Two upright shafts of a small step-up gear, 56.25 mm apart, need a common housing on a flat steel carrier plate. Each runs in two sealed 6202 bearings (15 x 35 x 11 mm), which fill the heights from 0 to 11 and from 17 to 28 mm above the plate; both sets are pressed in from the plate's side. One shaft carries a 100 mm friction wheel whose middle is 43 mm up and whose hub starts at 32 mm. It is loaded sideways with 592 N at 95 rpm. Two M5 pillars for a cover stand on top, 43 mm from the housing's middle towards the other shaft and 20 mm to either side. The housing stands in an opening of 111 x 55 mm and moves 4 mm each way along the 111. Build rate: 60 a year.

The gears need their centre distance held, so both seats belong in one piece and are bored in one set-up. At 60 a year I mill it from an S235 block.

The overhung wheel loads the upper bearing with 592 x 37.5/17 = 1.3 kN. At 95 rpm a 6202 lasts about 37 000 h under that, so the bearings can stay this close together.

Each seat is 34.99 mm across and 28 mm deep, open below with a 0.3 mm lead-in for pressing. Above it a lip 2 mm thick, with a 30 mm hole, stops the upper ring. That makes the block 30 mm high and leaves 2 mm under the wheel's hub.

At 100 x 52 mm it keeps 4.4 mm of wall at the ends and can move its 4 mm in the opening. Four M5 threads run right through at the corners: screws come up from the carrier, and two of the threads also take the cover's pillars from above.

CAD program (CadQuery, mm):

```python
"""Bearing block."""

import cadquery as cq

LEAD_IN = 0.3
MODULE = 1.5
WHEEL_TEETH = 57
PINION_TEETH = 18
CENTRES = MODULE * (WHEEL_TEETH + PINION_TEETH) / 2
BLOCK_SIZE, BLOCK_BORE, BLOCK_LIP, BLOCK_SCREWS = (100, 52, 30), (34.99, 28), 30, [(x, y) for x in (-43, 43) for y in (-20, 20)]  # M7 seats for 6202: 1.3 kN from the wheel, 37000 h

result = (
    cq.Workplane("XY")
    .box(*BLOCK_SIZE, centered=(True, True, False))
    .edges("|Z")
    .fillet(6)
    .faces("<Z")
    .workplane(origin=(0, 0, 0))
    .pushPoints(BLOCK_SCREWS)
    .hole(5)
    .faces("<Z")
    .workplane(origin=(0, 0, 0))
    .rarray(CENTRES, 1, 2, 1)
    .cboreHole(BLOCK_LIP, *BLOCK_BORE)
    .faces("<Z")
    .edges("%CIRCLE")
    .edges(cq.selectors.RadiusNthSelector(-1))
    .chamfer(LEAD_IN)
)
```
